A robot arm turns on this piece. Let z = 0 be the top of its crossed roller bearing, 35 × 95 × 15. The inner ring reaches 60 mm across and has eight M4 threads on a 45 mm circle. The fixed outer ring has eight screws on an 83 mm circle. Below, at z = −17, the reducer's cup is fixed by six M5 screws on a 19 mm circle and two 3 mm dowels on 21.5 mm, centred by its 10 mm bore.

The arm's foot sits at z = 15, with a 20 mm pilot 3 mm high and four M6 screws, 48 mm apart along the pitch axis and 112 mm across it. It brings up to 100 N m. Six M8 screws on a 120 mm circle hold the waist down, and must be reached from above. An 8 mm stop pin hangs at radius 63. Let x run along the pitch axis, away from the shoulder's belt. Seen from above, both rings' screws and the cup's start on x, the cup's dowels lie 30° and 210° anticlockwise from it, the M8 screws start 20° anticlockwise from it, and the pin hangs 12.5° clockwise from it. Twenty are made a year.

Bearing, reducer and arm must share one axis, so this is a turned piece in aluminium 6061, with the bolt circles milled afterwards.

A 34.99 mm spigot centres the bearing and runs down to the cup at z = −17, where a 9.99 mm pilot centres the reducer. The flange touches the bearing only out to 56 mm. Beyond that it is relieved by 1 mm, so it can't rub on the fixed outer ring.

The flange is 146 mm across, to take in the M8 circle. The arm's 100 N m over 112 mm puts about 450 N on each of two M6 screws, and the flange gives them threads 14 mm long. The bearing's own screws are sunk 5 mm, clear of the arm's foot.

Eight 9 mm and six 14 mm holes let a driver through to the screws below. The stop pin is pressed into a 7.98 mm hole.

CAD program (FreeCAD, mm):

```python
"""Turret. A driver reaches the outer ring's and the pedestal's screws through its plain holes."""

import math
import FreeCAD as App
import Part
from FreeCAD import Vector

PITCH = {3: 0.5, 4: 0.7, 5: 0.8, 6: 1.0, 8: 1.25, 10: 1.5}
CLEAR = {3: 3.4, 4: 4.5, 5: 5.5, 6: 6.6, 8: 9.0, 10: 11}
COUNTERBORE = {3: 6.5, 4: 8, 5: 10, 8: 14}
TIGHT = 0.02
LEAD_IN = 0.5
REGISTER = 0.01  # the least play of the H7/h6 seats that centre the reducers
WAIST_TURN = 10
FLEX_BOSS = 4
WAVE_17 = dict(long=32.5, bore=10, out_circle=19, outs=6, screw=5, pin=3, pin_circle=21.5)
FLEX_PIN_LONG = 8
FOOT_SCREWS = (112, 48)
FOOT_PILOT = 20
RING_CIRCLE = 120
WAIST_BEARING, WAIST_CIRCLES, WAIST_HOLES = (35, 95, 15), (45, 83), 8  # RU66
TURRET_D, TURRET_HIGH, TURRET_ACCESS = 146, 15, (9, 14)
LIMIT_ANGLE = 157.5
LIMIT_R = 63
LIMIT_PINS = ((8, 40), (8, 32))
WAIST_FLOOR = -WAIST_BEARING[2] - 2 - WAVE_17["long"]  # the mouth of the reducer's cup, below the turret's seat
UP = Vector(0, 0, 1)
DOWN = Vector(0, 0, -1)


def polar(r, angle):
    return r * math.cos(math.radians(angle)), r * math.sin(math.radians(angle))


def ring_of(count, d, start=0):
    return [polar(d / 2, start + 360 * k / count) for k in range(count)]


def corners(w, h, x=0, y=0):
    return [(x + a * w / 2, y + b * h / 2) for a in (-1, 1) for b in (-1, 1)]


def level(z, points):
    return [Vector(x, y, z) for x, y in points]


def turned(*points):
    """Revolves (diameter, z) corners about z; a third number chamfers that corner."""
    flat, section = [Vector(p[0] / 2, 0, p[1]) for p in points], []
    for k, point in enumerate(points):
        if len(point) > 2:
            for n in (k - 1, k + 1):
                section.append(flat[k] + (flat[n % len(flat)] - flat[k]).normalize() * point[2])
        else:
            section.append(flat[k])
    face = Part.Face(Part.makePolygon(section + section[:1]))
    return face.revolve(Vector(0, 0, 0), UP, 360)


def drilled(shape, points, way, d, depth):
    return shape.cut([Part.makeCylinder(d / 2, depth, p, way) for p in points])


def tapped(shape, points, way, d, depth):
    """Blind threads, with the tap drill two pitches deeper."""
    shape = drilled(shape, points, way, d, depth)
    return drilled(shape, points, way, round(d - PITCH[d] + 0.01, 1), depth + 2 * PITCH[d])


def counterbored(shape, points, way, d, depth, sunk):
    shape = drilled(shape, points, way, CLEAR[d], depth)
    return drilled(shape, points, way, COUNTERBORE[d], sunk)


def flex_screws(w):
    return ring_of(w["outs"], w["out_circle"])


def flex_pins(w):
    return ring_of(2, w["pin_circle"], 180 / w["outs"])


def flex_holes(shape, w, z, way):
    """In the hub at hand: the threads and the dowels' holes under the flexspline's boss."""
    shape = tapped(shape, level(z, flex_screws(w)), way, w["screw"], 2 * w["screw"] + 1.5)
    return drilled(shape, level(z, flex_pins(w)), way, w["pin"] - TIGHT, FLEX_PIN_LONG - FLEX_BOSS + 1)


PEDESTAL_SCREWS = ring_of(6, RING_CIRCLE, 30 - WAIST_TURN)
TURRET_SCREWS = corners(*FOOT_SCREWS[::-1])
INNER_RING_SCREWS, OUTER_RING_SCREWS = (ring_of(WAIST_HOLES, circle) for circle in WAIST_CIRCLES)
TURRET_PIN_AT = polar(LIMIT_R, LIMIT_ANGLE + WAIST_TURN - 180)

cup, pilot, bore = WAIST_FLOOR + WAVE_17["long"], WAVE_17["bore"] - REGISTER, WAIST_BEARING[0] - REGISTER
part = turned((0, cup - 2), (pilot, cup - 2, LEAD_IN), (pilot, cup), (bore, cup, LEAD_IN), (bore, 0), (56, 0), (56, 1), (TURRET_D, 1, LEAD_IN),
              (TURRET_D, TURRET_HIGH, 1), (FOOT_PILOT, TURRET_HIGH, LEAD_IN), (FOOT_PILOT, TURRET_HIGH - 4), (0, TURRET_HIGH - 4))
part = flex_holes(part, WAVE_17, cup, UP)
part = counterbored(part, level(TURRET_HIGH, INNER_RING_SCREWS), DOWN, 4, TURRET_HIGH, 5)
for screws_below, d in zip((OUTER_RING_SCREWS, PEDESTAL_SCREWS), TURRET_ACCESS):
    part = drilled(part, level(TURRET_HIGH, screws_below), DOWN, d, TURRET_HIGH)
part = drilled(part, level(TURRET_HIGH, TURRET_SCREWS), DOWN, 6, TURRET_HIGH)
part = drilled(part, level(TURRET_HIGH, [TURRET_PIN_AT]), DOWN, LIMIT_PINS[0][0] - TIGHT, TURRET_HIGH)

result = part
Part.show(result)
```
